Two parallel bars carry the rear wheels of a trolley that measures floor tilt, and this is one of them; the yearly need is 40. At its middle it passes through a 30 mm bore in a central beam 38 mm wide, which is fitted first; two M5 screws reach it from below, 9 mm to each side of the middle. At each end it meets a wheel carrier whose inner face is 132 mm from the middle, with a 14 mm bore 17 mm deep and an M6 screw from outside. The wheel's plane is 150 mm from the middle. The floor pushes up there with as much as 90 N for each bar end. While measuring, a change of 2.3 N may move the wheel by no more than 0.003 mm.

The 90 N is no test for a bar: on a 100 mm lever it makes 9 MPa at 22 mm diameter. The 0.003 mm decides. With 22 mm outside and 30 mm for the inner 50 mm on each side, 2.3 N moves the wheel by about 0.0013 mm. A plain 12 mm bar would move 0.025 mm. Steel would be stiffer still, but it weighs three times as much and is not needed, so the bar is 6061.

The thick part is also the seat in the beam, turned 0.04 mm under its bore. Both ends are thinner, so the bar can be pushed through from one side. The two M5 threads from below keep it from sliding or turning.

At each end a shoulder meets the carrier's face and sets the wheels' spacing. A spigot of 14 mm, 16 mm long, stops short of the bore's bottom, so the M6 screw in the bar's end pulls the shoulder tight. Everything but the cross threads is lathe work.

CAD program (build123d, mm):

```python
"""Cross bar. Origin: its middle; z runs along the bar, and y points up."""

from build123d import *

TRACK = 300
PITCH = {3: 0.5, 4: 0.7, 5: 0.8, 6: 1, 8: 1.25}
CORE = {3: 2.5, 4: 3.3, 5: 4.2, 6: 5, 8: 6.8}
LEAD = 0.4  # lead-in of bores and shaft ends
SLIP = 0.04  # a spigot in its bore
CROSS_D = 22
CROSS_SEAT = 30
CROSS_SEAT_L = 100
CROSS_SPIGOT, CROSS_SPIGOT_L, CROSS_SCREW_Y, CROSS_SCREW_DEPTH = 14, 16, 9, 13
CARRIER_W = 36
DOWN = (Align.CENTER, Align.CENTER, Align.MAX)
Y = Vector(0, 1, 0)


def at(origin, z, x=None):
    """A place whose own z points the given way."""
    return Plane(origin, x_dir=x, z_dir=z).location


def hole(d, depth, lead=0):
    """A plain hole down from each current place, with a lead-in."""
    Cylinder(d / 2, depth, align=DOWN, mode=Mode.SUBTRACT)
    if lead:
        Cone(d / 2, d / 2 + lead, lead, align=DOWN, mode=Mode.SUBTRACT)


def tapped(m, depth):
    """A blind tapped hole, drilled three pitches deeper than its thread."""
    hole(m, depth)
    hole(CORE[m], depth + 3 * PITCH[m])


def half_section(*corners):
    """Half of a turned piece's section, from its corners (diameter, z); a third figure is that corner's chamfer."""
    with BuildSketch(Plane.XZ) as section:
        Polygon(*[(c[0] / 2, c[1]) for c in corners], align=None)
        for c in corners:
            if len(c) > 2:
                chamfer(section.vertices().sort_by_distance((c[0] / 2, c[1], 0))[0], c[2])
    return section.sketch


CROSS_SHOULDER = (TRACK - CARRIER_W) / 2

seat, spigot, end = CROSS_SEAT - SLIP, CROSS_SPIGOT - SLIP, CROSS_SHOULDER + CROSS_SPIGOT_L
with BuildPart() as bar:
    revolve(half_section((0, 0), (seat, 0), (seat, CROSS_SEAT_L / 2, 1), (CROSS_D, CROSS_SEAT_L / 2), (CROSS_D, CROSS_SHOULDER, LEAD), (spigot, CROSS_SHOULDER), (spigot, end, LEAD), (0, end)), Axis.Z)
    with Locations((0, 0, end)):
        tapped(6, 14)
    with Locations(at((0, -seat / 2, CROSS_SCREW_Y), -Y)):
        tapped(5, CROSS_SCREW_DEPTH)
    mirror(about=Plane.XY)

result = bar.part
```
